Two quarter-turn latches hold each 7 kg service panel of a machine shut, and this is the piece that each latch turns behind a fixed ledge. It sits on a 9 mm square, 2.8 long, with an M6 thread in its end for a button-head screw 10.5 across. Measured from the square's axis, the ledge begins 32 away and goes on for 40; its gripping face is level with the foot of the square. Turned a quarter, the piece must free the ledge. At worst it holds half the panel's weight, 35 N. The machine has 16 of them, so 480 a year, used indoors and turned by hand.

This is a small flat lever, so it is laser-cut from 3 mm DC01, tumbled and zinc plated.

The thickness comes from the square: at 2.8 mm long it ends 0.2 under the cam's face, so the screw clamps the cam and doesn't bottom on the square. The hole is 9.2 square, and the screw's head reaches 0.65 mm over each side of it.

The tip is 44 mm from the axis and overlaps the ledge by 12. The cam is 20 wide, so when turned aside it ends 10 from the axis, 22 short of the ledge.

The weakest section is beside the hole, 10.8 × 3 mm. With 35 N at the tip it sees 35 × 39.4 / 16.2 = 85 MPa, under the 140 MPa at which soft DC01 may start to yield. The ends are rounded to 9 mm so that they don't catch.

CAD program (CadQuery, mm):

```python
"""Latch cam."""

import cadquery as cq

CAM_T = 3

result = (
    cq.Workplane("XZ")
    .center(0, 16)
    .rect(20, 56)
    .extrude(-CAM_T)
    .edges("|Y")
    .fillet(9)
    .cut(cq.Workplane("XZ").rect(2 * 4.6, 2 * 4.6).extrude(-CAM_T))
)
```
